This open vessel under a tank holds disinfectant about 36 mm deep over eight mist-making discs. 800 a year.

Datum: centre of the disc grid; x sideways, y rearward, mm.
- Tank above: a spigot 212 × 221, 12 deep, centred on (0, 27.5), foam seal round it, and twelve M4 inserts: (±120.5, −10.5 and 65.5), (±38, −97.5 and 152.5), (±112.3, −89.3 and 144.3).
- Discs, from below: 46 grid, centre left out; 15 openings, 2.9 screws 16 to each side in x.
- Blower below, 3.5 screws on 50 square, and a 50 air pipe with O-ring from above, its end 53.5 above your underside: both at (−45, 98).
- Level switch, M10: (86, 10). Drain, G1/4: (72, 88).
- The tank's float valve hangs inside and must swing freely: x −101 to −75, y −59 to 55, down to 5.6 above your underside.
- Board carrier below, 3.5 screws: (±76, −72 and −25).
- Supports: sockets at (±98.5, −55 and 110), 12 below your underside.

It carries 25 kg, centred on the datum. A stuck valve puts 250 of liquid over its floor. The robot brakes along y.

So many seats in one watertight floor call for a moulding, and polypropylene suits the disinfectant. Walls and floor are 3 mm, with 1 degree of draft on the walls.

The vessel is 219 × 228 mm at its rim and 81 mm high, which leaves 0.5 mm round the tank's spigot. Twelve ears on the rim, each with two gussets 27 mm deep, take the screws, so the seal is pressed evenly and holds when a stuck valve fills the basin.

A hollow riser, 70 mm high, lifts the air pipe's seal above the normal liquid, with the blower screwed under it. Two cross ribs stand between the rows of discs, higher than the liquid, and keep the discs covered as the robot brakes.

Four hollow legs stand close to the side walls. The load lies nearer the front pair, which takes 245 × 110 / 165 = 163 N, or 82 N a leg. On 39 mm² at the tip that is 2.1 MPa. The drain lies in a sump 4 mm deep, so the floor runs empty.

The part in build123d (millimetres):

```python
"""Basin. z = 0 under its floor."""

from math import radians, tan
from build123d import *

SIDES = (-1, 1)


def pair(x, y):
    return [(-x, y), (x, y)]


def corners(x, y, about=(0, 0)):
    return [(about[0] + i * x, about[1] + j * y) for j in SIDES for i in SIDES]


def row(count, pitch, middle=0):
    return [middle + (i - (count - 1) / 2) * pitch for i in range(count)]


clear = {3: 3.4, 4: 4.5, 5: 5.5, 6: 6.6}
pilot = {2.9: 2.3, 3.5: 2.8}
draft = 0.6
pp_wall = 3
basin_h = 81
basin_size = (219, 228)
basin_y = 27.5
basin_r = 17
basin_flange = 8
basin_leg = 12
basin_legs = pair(98.5, -55) + pair(98.5, 110)
leg_d = 8.5
clamp_pitch = 76
clamp_out = 11
ear_size = (22, 18)
gusset_h = 30
piezos = [(x, y) for y in row(3, 46) for x in row(3, 46) if x or y]
piezo_hole = 15
piezo_ear = 16
piezo_screws = [(x + s * piezo_ear, y) for x, y in piezos for s in SIDES]
blower_at = (-45, 98)
blower_holes = 50
riser_d = 59
riser_h = 70
riser_seat = 50
air_d = 50
slosh_ribs, slosh_rib, slosh_h = [(0, y) for y in row(2, 46)], (136, 2.4), 42
level_at, level_stem = (86, 10), 10
drain_at = (72, 88)
sump_d = 25
sump_h = 4
drain_thread = 13.16
roof_boss = 8
roof_screws = pair(76, -72) + pair(76, -25)
socket_play = 0.4
WAY = {"x": Vector(1, 0, 0), "y": Vector(0, 1, 0), "z": Vector(0, 0, 1)}
MIDDLE = ((0, 0),)


def level(axis, at):
    return {"x": Plane.YZ.offset(at), "y": Plane.XZ.offset(-at), "z": Plane.XY.offset(at)}[axis]


def spots(axis, start, at, way=1):
    face = level(axis, start)
    return [Plane(face.from_local_coords(p), face.x_dir, WAY[axis] * way) for p in at]


def pad(axis, span, size, at=MIDDLE, r=0, taper=0, edge=0, mode=Mode.ADD):
    """A circle (size: its diameter) or rectangle, extruded over span. It narrows by taper toward the far end, which is rounded by edge."""
    with BuildPart(mode=Mode.PRIVATE) as tool:
        with BuildSketch():
            if not isinstance(size, tuple):
                Circle(size / 2)
            elif r == min(size) / 2:
                SlotOverall(max(size), min(size), rotation=90 * (size[1] > size[0]))
            elif r:
                RectangleRounded(*size, r)
            else:
                Rectangle(*size)
        extrude(amount=abs(span[1] - span[0]), taper=taper)
        if edge:
            fillet(tool.faces().sort_by(Axis.Z)[-1].edges(), edge)
    with Locations(*spots(axis, span[0], at, 1 if span[1] > span[0] else -1)):
        add(tool.part, mode=mode)


def pocket(axis, span, size, at=MIDDLE, **form):
    pad(axis, span, size, at, mode=Mode.SUBTRACT, **form)


def turned(profile, axis="z", at=MIDDLE, mode=Mode.ADD):
    """A revolved profile of (radius, place along the axis)."""
    with BuildPart(mode=Mode.PRIVATE) as tool:
        with BuildSketch(Plane.XZ):
            Polygon(*profile, align=None)
        revolve(axis=Axis.Z)
    with Locations(*spots(axis, 0, at)):
        add(tool.part, mode=mode)


def outline(axis, span, points, mode=Mode.ADD):
    """An extruded polygon; a third number rounds that corner."""
    with BuildSketch(level(axis, span[0]), mode=Mode.PRIVATE) as section:
        Polygon(*(p[:2] for p in points), align=None)
        for u, v, *r in points:
            if any(r):
                fillet(section.vertices().sort_by_distance((u, v))[0], r[0])
    extrude(section.sketch, amount=span[1] - span[0], dir=WAY[axis], mode=mode)


def less(size, wall):
    return tuple(s - 2 * wall for s in size)


def lean(height, angle=draft):
    return height * tan(radians(angle))


blower_screws = corners(blower_holes / 2, blower_holes / 2, blower_at)
basin_half = [s / 2 for s in basin_size]
clamps = [*(Pos(0, basin_y) * Rot(0, 0, 90 * i) * Pos(basin_half[i % 2] + clamp_out, u) for i in range(4) for u in row(2, clamp_pitch)),  # each with its x pointing away from the basin
          *(Pos(x, y) * Rot(0, 0, turn) * Pos(basin_r + clamp_out, 0) for (x, y), turn in zip(corners(basin_half[0] - basin_r, basin_half[1] - basin_r, (0, basin_y)), (225, 315, 135, 45)))]
clamp_screws = [(p.position.X, p.position.Y) for p in clamps]
ear_out = ear_size[1] / 2 - 1


def clamp_ear():
    """About its screw, with z = 0 on the basin's rim. A gusset at each side ties it to the wall."""
    root, middle = ear_out - ear_size[0], ear_out - ear_size[0] / 2
    with BuildPart(mode=Mode.PRIVATE) as part:
        pad("z", (-pp_wall, -gusset_h), (ear_size[0] - 2, 2), [(middle - 1, s * (ear_size[1] / 2 - 2.2)) for s in SIDES], taper=draft)
        outline("y", (-ear_size[1], ear_size[1]), [(ear_out - 3, -pp_wall), (ear_out, -pp_wall), (ear_out, -gusset_h), (root, -gusset_h)], Mode.SUBTRACT)
        pad("z", (0, -pp_wall), ear_size, [(middle, 0)], r=3, taper=2)
    return part.part


w, mid, seat_r, lead_in = pp_wall, [(0, basin_y)], (air_d + socket_play) / 2, 3
with BuildPart() as part:
    pad("z", (basin_h, 0), basin_size, mid, r=basin_r, taper=1, edge=5)
    pad("z", (basin_h, basin_h - w), less(basin_size, -basin_flange), mid, r=basin_r + basin_flange, taper=2)
    with Locations((0, 0, basin_h)), Locations(*clamps):
        add(clamp_ear())
    pocket("z", (basin_h, basin_h - w), clear[4], clamp_screws)
    pocket("z", (basin_h, w), less(basin_size, w), mid, r=basin_r - w, taper=1, edge=2)
    pad("z", (w, riser_h), riser_d, [blower_at], taper=1.1)
    turned([(0, 0), (riser_d / 2 - 2.2, 0), (seat_r, riser_seat), (seat_r + lean(riser_h - lead_in - riser_seat), riser_h - lead_in), (seat_r + 1.5, riser_h), (0, riser_h)], at=[blower_at], mode=Mode.SUBTRACT)
    pad("z", (w, slosh_h), slosh_rib, slosh_ribs, taper=draft)  # they keep the discs covered as the robot starts and stops
    pad("z", (w, 12.5), 6.6, piezo_screws, taper=1)
    pocket("z", (0, 10), pilot[2.9] + 0.1, piezo_screws, taper=draft)
    pocket("z", (0, w), piezo_hole, piezos)
    pad("z", (w, 11), 7.5, blower_screws, taper=1)
    pocket("z", (0, 8.5), pilot[3.5], blower_screws)
    pad("z", (0, -basin_leg), leg_d, basin_legs, taper=1)
    pocket("z", (-basin_leg, 0), leg_d - 4.5, basin_legs, taper=1)
    pad("z", (0, -roof_boss), 8.5, roof_screws, taper=1)
    pocket("z", (-roof_boss, 1), pilot[3.5], roof_screws)
    pocket("z", (0, w), level_stem + 0.4, [level_at])
    pad("z", (0, -sump_h), sump_d + 2 * w, [drain_at], taper=2)  # the drain bush's flange lies below the floor
    pocket("z", (w, w - sump_h), sump_d, [drain_at], taper=2)
    pocket("z", (w - sump_h, -sump_h), drain_thread + 0.4, [drain_at])

result = part.part
```
